- Foot of a toy microscope; also houses its battery tray. Datum: x forward from the optical axis, z up from the table, mm.
- Arm: foot 17 wide, pivots on an M3 x 30 bolt at x -38, z 32.5, clamped by friction. Bolt ends must not protrude.
- Upright, the flat underside of the arm's foot lies at z 22.5, x -41 to -26.3, and must be stopped there. Leaned 30°, its heel lands flat from (-43, 21.4) to (-47, 21.8).
- Wires enter the arm from below at x -40.
- A soft ring carries the rim at z 1.2.
- Tray: closes the underside; bay x -58 to -24, y ±29.5, up to z 18.4. Four 2.2 tapping screws: (-64, ±17), seats at z 13.7; (12, ±26), seats at z 7.4.
- Hold down a switch (x -74, top z 10) and a nut (x -63.5, top z 9.6).
- 30 N down at x 23 on the stage must not tip it.
- Footprint within 140 x 95. Indoors, handled by children. 200,000 a year.

The stage load decides the plan. It acts at x 23, so two toes reach x 30 and the base can't tip forward. That load also levers the arm about its pivot: 30 x 61 / 9.25 = 198 N near the front of its foot. A raised pad 2.5 mm long takes it across the arm's 17 mm, at under 5 MPa.

The piece is a hollow ABS moulding, open below, with 1.6 mm walls. Its top slopes 4.7° and passes through the heel's two landing points, so the top itself is the stop at full lean.

Two lugs stand about 8.5 mm either side of the middle at their feet. They are cored from below, because solid lugs 8 mm thick would sink. Pockets in their outer faces swallow the bolt's head and nut; side cores form these.

Inside, 5.3 mm bosses with 1.75 mm holes take the tray's screws. Two ribs end at z 10 over the switch, and another boss ends 0.3 mm above the nut.

CAD program (CadQuery, mm):

```python
"""Base."""

from math import copysign, cos, radians, sin, tan
import cadquery as cq

WALL = 1.6
DRAFT = 0.75  # walls that look straight lean by this much
PILOT = 1.75
BOSS = 5
HEEL_X = -88
HORSESHOE = [(34.5, -76.5), (228, -20.5), (12, -166), (25, 0)]  # radius and turn, or length, from heel to notch
SOLE_T = 1.2
BEAD_H = 2.6
DECK_Z, DECK_SLOPE, BEVEL_W, BEVEL_H, BEVEL_R, SIDE_LEAN = 17.9, 4.7, 5, 4.5, 2, 1.3
PIVOT_X = -38
PIVOT_Z = 32.5
LUG_R, LUG_Y, LUG_FOOT, LUG_TAIL = 9, 16.5, 19.5, (-56, 21.6)
LUG_CORE = [(-53, 18), (-30.5, 18), (-30.8, 31), (-32.6, 31), (-33, 29.3), (PIVOT_X, 26.7), (-43, 29.3), (-43.4, 31), (-46.4, 31), (-52.9, 22)]
GROOVE_IN, GROOVE_OUT, GROOVE_DEPTH = 5.5, 7.9, 6
BOLT_SEAT, NUT_SEAT, BOLT_HOLE, POCKET_MOUTH, HEAD_FLATS, NUT_FLATS = 13.3, 11.2, 3.3, 10.4, 7.5, 5.8  # for an M3 bolt, washer and nut
TOE_REST = (-30, -27.5, -9, 9)  # x and y, from and to
WIRE_SLOT = (-42.5, -33)
WIRE_OUTLET = 4
GRIP_X = -44.5
GRIP_Z = 19.2
GRIP_GAP = 1.3
SHELF_TOP = 5
DOOR_SCREW = (-63.5, 0)
DOOR_NUT_Z = 7.6
CAPTIVE_D = 2.5
DOOR_NUT_H = 2
TRAY_SCREWS, TRAY_BOSS_L = [(-64, -17), (-64, 17), (12, -26), (12, 26)], 9.5
SWITCH_X = -74
SWITCH = (5.7, 11.5, 5)
SWITCH_RIB_Y = 5
ARM_Y = 8.5
FOOT_Z = 22.5


def pad(z, x0, x1, y0, y1, amount, taper=DRAFT):
    """A drafted rectangular pad or pocket."""
    return (
        cq.Workplane("XY", origin=((x0 + x1) / 2, (y0 + y1) / 2, z))
        .rect(x1 - x0, y1 - y0)
        .extrude(amount, taper=taper)
    )


def pin(z, spot, d, amount):
    """A round boss or hole."""
    return cq.Workplane("XY", origin=(*spot, z)).circle(d / 2).extrude(amount, taper=DRAFT)


def deck(depth=0):
    """The plane of the sloping deck, or one below it."""
    a = radians(DECK_SLOPE)
    return cq.Plane(
        origin=(-depth * sin(a), 0, DECK_Z - depth * cos(a)),
        xDir=(cos(a), 0, -sin(a)),
        normal=(sin(a), 0, cos(a)),
    )


def deck_z(x):
    return DECK_Z - x * tan(radians(DECK_SLOPE))


def horseshoe(plane, inset=0):
    """The outline: tangent arcs and straights from heel to notch, and their mirror image."""
    x, y, heading = HEEL_X + inset, 0, radians(90)
    points = [(x, y)]  # the ends and the middle of each piece
    turns = [angle for _, angle in HORSESHOE]
    turns.append(-180 - sum(turns))  # the notch ends square to the middle line
    for i, turn in enumerate(turns):
        if i < len(HORSESHOE):
            size = HORSESHOE[i][0]
            radius = inset + copysign(size, turn)
        else:
            radius = y / -cos(heading)
        for _ in range(2):
            if turn:
                after = heading + radians(turn) / 2
                x += radius * (sin(after) - sin(heading))
                y += radius * (cos(heading) - cos(after))
                heading = after
            else:
                x += size / 2 * cos(heading)
                y += size / 2 * sin(heading)
            points.append((x, y))

    # heel and notch are single arcs across the middle line
    points = [points[0], *points[2:-2], points[-1]]
    points += [(px, -py) for px, py in points[-2:0:-1]]
    turns += turns[-2:0:-1]

    outline = cq.Workplane(plane).moveTo(*points[-1])
    for turn, middle, end in zip(turns, points[::2], points[1::2]):
        outline = outline.threePointArc(middle, end) if turn else outline.lineTo(*end)
    return outline.close().val()


def loft(*outlines):
    return cq.Workplane(obj=cq.Solid.makeLoft(list(outlines), True)).clean()


def base_room():
    return loft(
        horseshoe(cq.Plane.XY(origin=(0, 0, SOLE_T)), WALL),
        horseshoe(deck(BEVEL_H + 0.7), SIDE_LEAN + WALL),
        horseshoe(deck(WALL), SIDE_LEAN + BEVEL_W + 0.6),
    )


def crown(angle):
    return PIVOT_X + LUG_R * cos(radians(angle)), PIVOT_Z + LUG_R * sin(radians(angle))


lug = (
    cq.Workplane("XZ", origin=(0, 1 - ARM_Y, 0))
    .moveTo(*crown(1))
    .threePointArc(crown(71.5), crown(142))
    .lineTo(*LUG_TAIL)
    .lineTo(PIVOT_X + LUG_R + 0.2, LUG_FOOT)
    .close()
    .extrude(10)
    .intersect(pad(LUG_FOOT - 0.5, HEEL_X, 0, -LUG_Y - 0.1, -ARM_Y + 0.04, 24))
    .faces("<Y")
    .edges("not <Z")
    .fillet(0.5)
)

# from below, round the bolt's boss
lug_core = (
    cq.Workplane("XZ", origin=(0, -ARM_Y, 0))
    .polyline(LUG_CORE)
    .close()
    .extrude(8)
    .intersect(pad(LUG_CORE[0][1], HEEL_X, 0, -LUG_Y + WALL, -ARM_Y - WALL, 14, taper=1))
)

p = (
    loft(
        horseshoe(cq.Plane.XY(origin=(0, 0, SOLE_T))),
        horseshoe(deck(BEVEL_H), SIDE_LEAN),
        horseshoe(deck(), SIDE_LEAN + BEVEL_W),
    )
    .edges()
    .filter(lambda e: e.Center().z > BEAD_H and abs(e.tangentAt(0.5).z) < 0.2)
    .fillet(BEVEL_R)
    .cut(base_room())
    .union(lug)
    .union(lug.mirror("XZ"))
    .cut(lug_core)
    .cut(lug_core.mirror("XZ"))
    .union(pad(LUG_FOOT, *TOE_REST, FOOT_Z - LUG_FOOT))  # the arm's toe stands on this when upright
)

for side, flats, seat in ((1, HEAD_FLATS, BOLT_SEAT), (-1, NUT_FLATS, NUT_SEAT)):
    face = cq.Plane(origin=(PIVOT_X, -side * (LUG_Y + 0.1), PIVOT_Z), xDir=(1, 0, 0), normal=(0, -side, 0))
    upper_half = (
        cq.Workplane(face)
        .center(0, side * GROOVE_OUT)
        .rect(4 * GROOVE_OUT, 2 * GROOVE_OUT)
        .extrude(-GROOVE_DEPTH, taper=DRAFT)
    )
    groove = (
        cq.Workplane(face)
        .circle(GROOVE_OUT)
        .extrude(-GROOVE_DEPTH, taper=DRAFT)
        .cut(cq.Workplane(face).circle(GROOVE_IN).extrude(-GROOVE_DEPTH, taper=-DRAFT))
        .intersect(upper_half)
    )
    mouth = cq.Workplane(face).circle(POCKET_MOUTH / 2).extrude(-1.2, taper=50)
    pocket = (
        cq.Workplane(face)
        .polygon(6, flats, circumscribed=True)
        .extrude(seat - LUG_Y - 0.1, taper=DRAFT)
    )
    p = p.cut(groove).cut(mouth).cut(pocket)

bolt_hole = cq.Workplane("XZ", origin=(PIVOT_X, 0, PIVOT_Z)).circle(BOLT_HOLE / 2).extrude(LUG_Y, both=True)
wire_slot = pad(DECK_Z, *WIRE_SLOT, -WIRE_OUTLET / 2, WIRE_OUTLET / 2, 6, taper=0).edges("|Z").fillet(1)
p = p.cut(bolt_hole).cut(wire_slot)

# Two ribs that pinch the lamp's pair of wires
wire_grip = (
    cq.Workplane("XY", origin=(GRIP_X, 0, GRIP_Z - 0.7))
    .pushPoints([(0, -(GRIP_GAP + 1.4) / 2), (0, (GRIP_GAP + 1.4) / 2)])
    .rect(1.4, 1.4)
    .extrude(2.1)
)
p = p.union(wire_grip)

bosses = [(spot, deck_z(spot[0]) - TRAY_BOSS_L, PILOT) for spot in TRAY_SCREWS]
for spot, foot, hole in [*bosses, (DOOR_SCREW, DOOR_NUT_Z + DOOR_NUT_H + 0.3, CAPTIVE_D + 0.4)]:  # the last keeps the door's nut in its pocket
    top = deck_z(spot[0]) - 1.2
    p = p.union(pin(top, spot, BOSS + 0.3, foot - top)).cut(pin(foot, spot, hole, top - foot))

for y in (-SWITCH_RIB_Y, SWITCH_RIB_Y):  # ribs that trap the switch
    top = deck_z(SWITCH_X) - 1
    p = p.union(pad(top, SWITCH_X - 3, SWITCH_X + 3, y - 0.85, y + 0.85, SHELF_TOP + SWITCH[2] - top))

result = p
```
